- Closes the wiring channel in the flat back of a U-shaped sensor holder.
- Origin: middle of the holder's foot, heights upward.
- Holder: 210 mm wide and 200 mm high; below 25 mm it narrows to 170 mm at the foot.
- Its gap is 110 mm wide, open at the top, with a rounded bottom at 72 mm. A robot's nozzle dips into this gap, so nothing may enter it.
- Channel: in each arm from 64 to 90 mm off centre, up to 190 mm; across the foot from 26 to 50 mm.
- M4 threads, 10 mm deep: (±97, 192), (±97, 60) and (0, 62).
- Only thin sensor leads lie inside. Metal dust and some spatter outside.
- 60 a year.

The lid has no load, only dust to keep out, so flat 3 mm sheet will do. I take 6061-T6 aluminium, laser cut, tumbled and painted.

Its outline repeats the holder's own U. That gives the widest lap on the channel, 15 mm on the outside and 9 mm beside the gap, while the inner edge stays flush and clear of the nozzle. A plain rectangle would close the gap.

Five 4.5 mm holes match the threads. Two hold each arm near its top and root, and the fifth holds the middle of the foot, where the sheet would otherwise span 194 mm between screws. With 3 mm of sheet, M4 x 10 screws engage 7 mm. The shape is symmetrical about its centre line, so it has no wrong side.

The model, in build123d:

```python
"""Fork lid, drawn lying flat: the holder's heights run along y, the sheet's thickness along z."""

import math
from build123d import *

CLEARANCE = {3: 3.4, 4: 4.5, 5: 5.5, 6: 6.6, 8: 9, 10: 11, 12: 13.5, 16: 17.5}
FORK_WIDTH = 210
FORK_HEIGHT = 200
FORK_GAP = 110
FORK_LID_SCREWS = [(-97, 192), (97, 192), (-97, 60), (97, 60), (0, 62)]


def outline(points):
    """A polygon of (u, v) or (u, v, corner radius) as a face on the XY plane."""
    corners, edges = [], []
    for before, here, after in zip(points[-1:] + points[:-1], points, points[1:] + points[:1]):
        p, radius = Vector(here[:2]), here[2] if len(here) > 2 else 0
        a, b = (Vector(before[:2]) - p).normalized(), (Vector(after[:2]) - p).normalized()
        half = math.radians(a.get_angle(b)) / 2
        if radius > 0:
            run = radius / math.tan(half)
            corners.append((p + a * run, p + (a + b).normalized() * (radius / math.sin(half) - radius), p + b * run))
        else:
            corners.append((p,))
    for here, after in zip(corners, corners[1:] + corners[:1]):
        if len(here) == 3:
            edges.append(Edge.make_three_point_arc(*here))
        if (after[0] - here[-1]).length > 1e-6:
            edges.append(Edge.make_line(here[-1], after[0]))
    face = Face(Wire(edges))
    return face if face.normal_at().Z > 0 else outline(points[::-1])


def fork_outline():
    half, gap = FORK_WIDTH / 2, FORK_GAP / 2
    return [(20 - half, 0), (half - 20, 0), (half, 25), (half, FORK_HEIGHT, 3), (gap, FORK_HEIGHT, 3), (gap, 72, gap - 1),
            (-gap, 72, gap - 1), (-gap, FORK_HEIGHT, 3), (-half, FORK_HEIGHT, 3), (-half, 25)]


with BuildPart() as lid:
    with BuildSketch():
        add(outline(fork_outline()))
        with Locations(*FORK_LID_SCREWS):
            Circle(CLEARANCE[4] / 2, mode=Mode.SUBTRACT)
    extrude(amount=3)

result = lid.part
```
